- The back of a reception robot's head; it comes off for service.
- Datum: the upright seam plane over the ears, at the head's centre.
- Front half: its edge is an oval 230 mm wide and 240 mm high, with a 2.5 mm wall. Tongues on it are 2.5 mm long and 1.1 mm thick, 1.25 mm under the skin.
- Frame: four M4 spacers end 46 mm behind the seam, 45 mm to each side, 35 mm below and 38 mm above the centre.
- An amplifier board, 65 x 28 mm, is screwed on from the front at the centre's height. Two screws 56 mm apart; its seat is 111 mm behind the seam.
- An 80 mm neck comes up through the middle of the underside. Ear units need 92 mm round openings, centred on the seam.
- A visitor may push the back with 60 N.
- White, wiped daily. 400 a year.

I mould it in white ABS, 2.5 mm thick, as half an ellipsoid that reaches 126 mm behind the seam. That leaves 12.5 mm behind the amplifier's seat in the middle, and 8.5 mm where the posts that carry it stand, 28 mm to each side. The ellipsoid's widest line lies 2 mm ahead of the seam, so every wall already leans for release.

The push must not rest on the thin shell alone. Four wells run in from outside to the spacers, and their 2.5 mm floors bear on them, so 60 N goes into the frame as about 15 N a well. Each well is 8.6 mm wide at its floor for an M4 button head, and opens outward for draft. Once the ear units are off, four screws from behind free the cover.

Two posts of 5.8 mm with 2.3 mm holes take the amplifier's tapping screws.

The rim has rebates 2.8 mm deep, with 0.12 mm of play to the tongues, so the halves line up without a step. They stop short of the ears, the neck and the crown, where the part is fed. Neck and ear openings are cut straight through the seam: 81.5 and 92 mm.

CAD program (CadQuery, mm):

```python
"""Helmet rear.

z is up and +y points to the back. The origin lies on the floor under the robot: the head's centre is at (0, 10, 1380), and the seam plane at y = 10.
"""

import math
import cadquery as cq

WALL = 2.5  # of the mouldings
LAP, LAP_PLAY = 2.5, 0.12  # a tongue on one half shell enters a rebate in the other
NECK_Y = 10
NECK_D = 80
HEAD_Z, HEAD = 1380, (115, 126, 120)  # half width, depth behind the ears and half height
EAR_HOLE = 92
HEAD_PLATE_Y = -14
HELMET_SPACER = 70
HEAD_SCREWS = [(sx * 45, z) for sx in (-1, 1) for z in (1345, 1418)]  # x, z
AMPLIFIER_Y = 121
AMPLIFIER_PITCH = 56


def peg(start, way, length, d, draft=0.0):
    """A round pin or hole from start along way, d across at start, widening by draft degrees a side."""
    start, way = cq.Vector(*start), cq.Vector(*way)
    if draft:
        return cq.Solid.makeCone(d / 2, d / 2 + length * math.tan(math.radians(draft)), length, start, way)
    return cq.Solid.makeCylinder(d / 2, length, start, way)


def skull(depth=0.0, past=0.0):
    """The rear half of the head, so far under its skin. Its widest line lies 2 beyond the seam, for draft."""
    width, length, height = (r - depth for r in HEAD)
    start = math.asin((2 - past) / (length + 2))
    half = (
        cq.Workplane("XY")
        .moveTo(0, -past)
        .lineTo(height * math.cos(start), -past)
        .ellipseArc(height, length + 2, math.degrees(start), 90, sense=1)
        .close()
        .revolve(360, (0, 0, 0), (0, 1, 0))
    )
    stretch = cq.Matrix([[0, 0, width / height, 0], [0, 1, 0, NECK_Y], [-1, 0, 0, HEAD_Z], [0, 0, 0, 1]])
    return cq.Workplane(obj=half.solids().val().transformGeometry(stretch))


def helmet_lap(shares, depth, past):
    """Two strips on each side of the seam, clear of the ears, the neck and the gate at the crown."""
    outer, inner = ((HEAD[0] - share * WALL, HEAD[2] - share * WALL) for share in shares)
    strips = (
        cq.Sketch()
        .ellipse(*outer)
        .ellipse(*inner, mode="s")
        .rect(300, EAR_HOLE + 8 - 2 * past, mode="s")
        .rect(16 - 2 * past, 300, mode="s")
        .push([(0, -75)])
        .rect(NECK_D + 12 - 2 * past, 150, mode="s")
        .reset()
    )
    return cq.Workplane("XZ", origin=(0, NECK_Y - 0.5, HEAD_Z)).placeSketch(strips).extrude(-(depth + 0.5))


AMPLIFIER_SCREWS = [(sx * AMPLIFIER_PITCH / 2, HEAD_Z) for sx in (-1, 1)]

BACK = (0, 1, 0)
SEAT_Y = HEAD_PLATE_Y + HELMET_SPACER

# the room inside, which the screw wells and the amplifier's posts stand in
room = skull(WALL, 1)
for x, z in HEAD_SCREWS:
    room = room.cut(cq.Workplane(obj=peg((x, SEAT_Y, z), BACK, 90, 12.6, 0.7)))
for x, z in AMPLIFIER_SCREWS:
    post = cq.Workplane(obj=peg((x, AMPLIFIER_Y, z), BACK, 15, 5.8, 1))
    room = room.cut(post.cut(cq.Workplane(obj=peg((x, AMPLIFIER_Y - 1, z), BACK, 9.6, 2.3))))

helmet = skull().cut(room)

# the wells open to the back, with a screw hole in each floor
for x, z in HEAD_SCREWS:
    helmet = helmet.cut(cq.Workplane(obj=peg((x, SEAT_Y + WALL, z), BACK, 90, 8.6, 0.7)))
    helmet = helmet.cut(cq.Workplane(obj=peg((x, SEAT_Y - 0.5, z), BACK, WALL + 1, 4.5)))

# the holes for neck and ears, and the rebates of the lap
helmet = helmet.cut(cq.Workplane(obj=peg((0, NECK_Y, 1200), (0, 0, 1), 100, NECK_D + 1.5)))
helmet = helmet.cut(cq.Workplane(obj=peg((-160, NECK_Y, HEAD_Z), (1, 0, 0), 320, EAR_HOLE)))
helmet = helmet.cut(helmet_lap((0.5 - LAP_PLAY / WALL, 1.5), LAP + 0.3, LAP_PLAY))

result = helmet
```
